This housing closes the back of an outdoor generator (IP55, -30 to 40 °C) and sheds about half of its 65 W. Distances run back from its open rim. A stator 136.97 mm across enters 13.3 mm; its coil ends fill radii 46 to 62, up to 33 mm. A bearing 40 mm across and 12 wide ends at 46.1, with 2.4 mm of spring and shim behind it, and must slide. Four M5 screws on a 138 mm circle, at 45 degrees to the vertical, come from the front: the upper tips reach 26.6 mm, the lower 26.0. Two more enter the lower places from behind, to 29.2. Each front screw pulls 3.5 kN. An M16 x 1.5 cable gland with 7 mm of thread sits 41 mm below the axis. Width limit 170 mm; 4,000 a year.

Fins, lugs and a hollow drum at 4,000 a year point to a die casting, in A380. Draft is 0.8 degrees outside and 1.6 inside. The drum is 3.5 to 3.7 mm thick at the stator seat and the end wall 3, with six ribs that run out short of the coil ends. There are 68 fins, 4.3 high, and four screw lugs between them.

Stator seat and bearing pocket are turned in one chucking, so they share an axis. The pocket is blind, which keeps water out, and 16.5 deep, so the bearing can float on its spring.

The M5 threads start 13.8 mm in, beyond the stator. The front screws engage 12.8 and 12.2 mm, the rear ones 10.8. The upper holes end blind; the lower run through, since they take a screw from each side. The wall is thickened to 7 mm under the gland for its thread.

The model, in build123d:

```python
"""Rear cup. A blind pocket lets the bearing float on its wave washer; the lugs are tapped M5 beyond the stator

z = 0 is the open rim, and z runs back. +x points down in use, to the gland.
UPPER, LOWER and GLAND_ANGLE are angles on the standing machine, seen from its front; BLIND and THROUGH are the model's own.
"""

import functools
import math
from build123d import *

BODY_D = 153  # over the fins, at the rim
CUP_D = 144.4  # between the fins, at the rim
CUP_LONG = 40
JOINT_GAP = 2.4  # this rim and the front housing's stay apart, so that the screws press on the stator; 1.9 to 2.9 with a lamination less or more
DRAFT_OUT = 0.8
DRAFT_IN = 1.6
DRAFT_SHORT = 5  # hubs, ribs and pads
END_WALL = 3
FIN_PLACES = 72  # a screw lug takes the place of every eighteenth fin
FIN_ROOT, FIN_TIP, FIN_FILLET = 3.1, 2.3, 0.6  # at the rim
FIN_SUNK = 0.5  # its root lies so deep in the drum
FIN_NOSE = 1.5  # radius over which a fin's crest runs into the face
SCREW_CIRCLE = 138
UPPER, LOWER = (45, 135), (225, 315)  # the lower screws also carry the foot
SCREW_ANGLES = UPPER + LOWER
LUG_D = 12.2
POST_D, POST_BLEND = 9.4, 2.8  # the lugs' inner side, on which the stator rests
SCREW_D = 5
SCREW_PITCH = 0.8
FLUTE_D, FLUTE_DRAFT = 7, 3  # cast along the stator seat, where the screws pass
THREAD_END, BLIND_END, DRILL_POINT = 31, 32.5, 140  # of the rear cup's upper lugs: full thread to 28.6, and a screw's tip at 27.5 at most
DIMPLE_D, DIMPLE_DEEP = 6.5, 5  # cores out the lug behind each blind hole
SEAT_D = 137  # JS7
ROOM_D, ROOM_FILLET = 136.3, 1.5  # as cast, at the rim
BOSS_D, BOSS_HIGH, BOSS_DRAFT = 46.5, 12, 4
BOSS_EDGE, BOSS_BLEND = 2, 5
HUB_D, HUB_END = 47, 32  # the boss inside the cup
WELL_D = 32  # inside the wave washer's seat
RIBS, RIB_THICK, RIB_HIGH, RIB_REACH, RIB_FILLET = 6, 3, 4.5, 47, 1
GLAND_R, GLAND_ANGLE = 41, 270  # under the rear boss
GLAND_PAD_D, GLAND_PAD_OUT, GLAND_PAD_IN = 22, 2.5, 1.5
LEAD_IN, LEAD_ANGLE = 0.5, 30
STACK = 29
BEARING_D = 40  # its pocket is bored H7, so that it slides
BEARING_SUNK = 3.5
GLAND_D = 16
RIM_X = JOINT_GAP / 2
FLOOR = CUP_LONG - END_WALL
BOSS_TOP = CUP_LONG + BOSS_HIGH
SEAT_DEEP = STACK / 2 - RIM_X
FLUTE_DEEP = SEAT_DEEP + LEAD_IN
BEARING_TOP = BOSS_TOP - BEARING_SUNK  # the floor of the bearing pocket
UP = (Align.CENTER, Align.CENTER, Align.MIN)


def tan(degrees):
    return math.tan(math.radians(degrees))


def point_long(diameter, angle):
    """Length of a drill's or countersink's point, out to this diameter."""
    return diameter / 2 / tan(angle / 2)


def polar(radius, angle, z=0):
    return Vector(radius * math.cos(math.radians(angle)), radius * math.sin(math.radians(angle)), z)


def corners(sketch, *points):
    """The sketch's vertices that lie nearest to these points."""
    return [sketch.vertices().sort_by_distance(point)[0] for point in points]


def screw_places(angles=SCREW_ANGLES):
    return Locations(*[Rot(0, 0, angle) * Pos(SCREW_CIRCLE / 2, 0) for angle in angles])


def beside_lugs(sketch, diameter):
    """The sketch's corners where a circle of this diameter meets the rounds about the screws."""
    return [v for v in sketch.vertices() if math.isclose(math.hypot(v.X, v.Y), diameter / 2, abs_tol=0.01) and abs(v.Y) > 1]


@functools.cache
def finned_drum():
    """The outside of a cup: drum, fins, screw lugs and bearing boss."""
    tip = BODY_D / 2 - FIN_TIP / 2
    root = CUP_D / 2 - FIN_SUNK
    with BuildSketch() as fin:
        with BuildLine():
            flank = Line((root, -FIN_ROOT / 2), (tip, -FIN_TIP / 2))
            TangentArc(flank @ 1, (tip, FIN_TIP / 2), tangent=flank % 1)
            Polyline((tip, FIN_TIP / 2), (root, FIN_ROOT / 2), flank @ 0)
        make_face()
    with BuildSketch() as quarter:
        Circle(CUP_D / 2)
        with Locations(*[Rot(0, 0, a) for a in range(0, 90, 360 // FIN_PLACES) if a not in SCREW_ANGLES]):
            add(fin.sketch)
        with Locations(polar(SCREW_CIRCLE / 2, SCREW_ANGLES[0])):
            Circle(LUG_D / 2)
        fillet([v for v in quarter.vertices() if math.hypot(v.X, v.Y) < tip - 1], FIN_FILLET)
    with BuildPart() as drum:
        with BuildSketch():
            with PolarLocations(0, len(SCREW_ANGLES)):
                add(quarter.sketch)
        extrude(amount=CUP_LONG)
        draft(drum.faces().filter_by(Axis.Z, reverse=True), Plane.XY, DRAFT_OUT)
        crest = BODY_D / 2 - (CUP_LONG - 2 * FIN_NOSE) * tan(DRAFT_OUT)
        with BuildSketch(Plane.XZ):
            with Locations((crest - FIN_NOSE, CUP_LONG - FIN_NOSE)):
                Rectangle(2 * FIN_NOSE, 2 * FIN_NOSE, align=Align.MIN)
                Circle(FIN_NOSE, mode=Mode.SUBTRACT)
        revolve(axis=Axis.Z, mode=Mode.SUBTRACT)
        foot, edge = (BOSS_D / 2 + BOSS_HIGH * tan(BOSS_DRAFT), CUP_LONG), (BOSS_D / 2, BOSS_TOP)
        with BuildSketch(Plane.XZ) as boss:
            Polygon((0, FLOOR), (BOSS_D, FLOOR), (BOSS_D, CUP_LONG), foot, edge, (0, BOSS_TOP), align=None)
            fillet(corners(boss, foot), BOSS_BLEND)
            fillet(corners(boss, edge), BOSS_EDGE)
        revolve(axis=Axis.Z)
    return drum.part


@functools.cache
def cup_body():
    """The hollow drum with its hub, ribs, screw posts and flutes, before any bore is cut."""
    drum = finned_drum()
    with BuildPart() as room:
        with BuildSketch() as mouth:
            Circle(ROOM_D / 2)
            with screw_places():
                Circle(POST_D / 2, mode=Mode.SUBTRACT)
            fillet(beside_lugs(mouth, ROOM_D), POST_BLEND)
        extrude(amount=FLOOR)
        draft(room.faces().filter_by(Axis.Z, reverse=True), Plane.XY, DRAFT_IN)
        with Locations((0, 0, HUB_END)):
            Cone(HUB_D / 2, HUB_D / 2 + (FLOOR - HUB_END) * tan(DRAFT_SHORT), FLOOR - HUB_END, align=UP, mode=Mode.SUBTRACT)
        fillet(room.faces().sort_by(Axis.Z)[-1].edges(), ROOM_FILLET)
    with BuildPart() as rib:
        with BuildSketch(Plane.YZ.offset(HUB_D / 2 - 1)) as section:
            with Locations((0, FLOOR)):
                Trapezoid(RIB_THICK, FLOOR - HUB_END, 90 - DRAFT_SHORT, rotation=180, align=(Align.CENTER, Align.MIN))
                Rectangle(2 * RIB_THICK, END_WALL / 2, align=(Align.CENTER, Align.MIN))
            fillet(corners(section, (-RIB_THICK / 2, FLOOR), (RIB_THICK / 2, FLOOR)), RIB_FILLET)
        extrude(amount=RIB_REACH - HUB_D / 2 + 2)
        split(bisect_by=Plane((RIB_REACH, 0, FLOOR), z_dir=(-RIB_HIGH, 0, RIB_REACH - HUB_D / 2)))  # it runs out short of the coil ends
    with BuildPart() as cup:
        add(drum)
        add(room.part, mode=Mode.SUBTRACT)
        with PolarLocations(0, RIBS, 180 / RIBS):
            add(rib.part)
        with screw_places():
            Cone(FLUTE_D / 2, FLUTE_D / 2 - FLUTE_DEEP * tan(FLUTE_DRAFT), FLUTE_DEEP, align=UP, mode=Mode.SUBTRACT)
    return cup.part


def stator_seat():
    """Half section of the bore that takes the stator, with its lead-in."""
    r = SEAT_D / 2
    return (0, 0), (r + LEAD_IN * tan(LEAD_ANGLE), 0), (r, LEAD_IN), (r, SEAT_DEEP), (0, SEAT_DEEP)


BLIND, THROUGH = ([GLAND_ANGLE - a for a in angles] for angles in (UPPER, LOWER))
REAR_THREADS = [(polar(SCREW_CIRCLE / 2, a), THREAD_END if a in BLIND else CUP_LONG) for a in BLIND + THROUGH]
SCREW_CORE = SCREW_D - SCREW_PITCH
POINT_LONG = point_long(SCREW_CORE, DRILL_POINT)


def lug_dimple():
    floor = (DIMPLE_D / 2 - DIMPLE_DEEP * tan(DRAFT_SHORT), CUP_LONG - DIMPLE_DEEP)
    with BuildPart(mode=Mode.PRIVATE) as dimple:
        with BuildSketch(Plane.XZ) as section:
            Polygon((0, floor[1]), floor, (DIMPLE_D / 2, CUP_LONG), (0, CUP_LONG), align=None)
            fillet(corners(section, floor), RIB_FILLET)
        revolve(axis=Axis.Z)
    return dimple.part


def gland_pad(stock=0):
    """Thickens the rear cup's end wall on both sides; stock lies on the face that the gland seals on."""
    r, low, high = GLAND_PAD_D / 2, FLOOR - GLAND_PAD_IN, CUP_LONG + GLAND_PAD_OUT + stock
    with BuildPart(mode=Mode.PRIVATE) as pad:
        with BuildSketch(Plane.XZ.shift_origin((GLAND_R, 0, 0))) as section:
            Polygon((0, low), (r - GLAND_PAD_IN * tan(DRAFT_SHORT), low), (r, FLOOR), (r + RIB_FILLET, FLOOR),
                    (r + RIB_FILLET, CUP_LONG), (r, CUP_LONG), (r - (high - CUP_LONG) * tan(DRAFT_SHORT), high), (0, high), align=None)
            fillet(corners(section, (r, FLOOR), (r, CUP_LONG)), RIB_FILLET)
        revolve(axis=Axis((GLAND_R, 0, 0), (0, 0, 1)))
    return pad.part


def bearing_pocket():
    """Half section of the rear cup's blind pocket, with the well that keeps its floor off the inner ring."""
    r, well = BEARING_D / 2, BOSS_TOP - END_WALL
    return ((0, HUB_END), (r + LEAD_IN * tan(LEAD_ANGLE), HUB_END), (r, HUB_END + LEAD_IN), (r, BEARING_TOP),
            (WELL_D / 2, BEARING_TOP), (WELL_D / 2 - (well - BEARING_TOP), well), (0, well))


body, pad, dimple = cup_body(), gland_pad(), lug_dimple()
with BuildPart() as cup:
    add([body, pad])
    with BuildSketch(Plane.XZ):
        Polygon(*stator_seat(), align=None)
        Polygon(*bearing_pocket(), align=None)
    revolve(axis=Axis.Z, mode=Mode.SUBTRACT)
    with screw_places():
        Cylinder(SCREW_CORE / 2, BLIND_END, align=UP, mode=Mode.SUBTRACT)
    with screw_places(BLIND):
        add(dimple, mode=Mode.SUBTRACT)
        with Locations((0, 0, BLIND_END)):
            Cone(SCREW_CORE / 2, 0, POINT_LONG, align=UP, mode=Mode.SUBTRACT)
    for at, end in REAR_THREADS:
        with Locations(at):
            Cylinder(SCREW_D / 2, end, align=UP, mode=Mode.SUBTRACT)
    with Locations((GLAND_R, 0, CUP_LONG + GLAND_PAD_OUT)):
        Hole(GLAND_D / 2, GLAND_PAD_OUT + END_WALL + GLAND_PAD_IN)  # M16 x 1.5 to EN 60423

result = cup.part
```
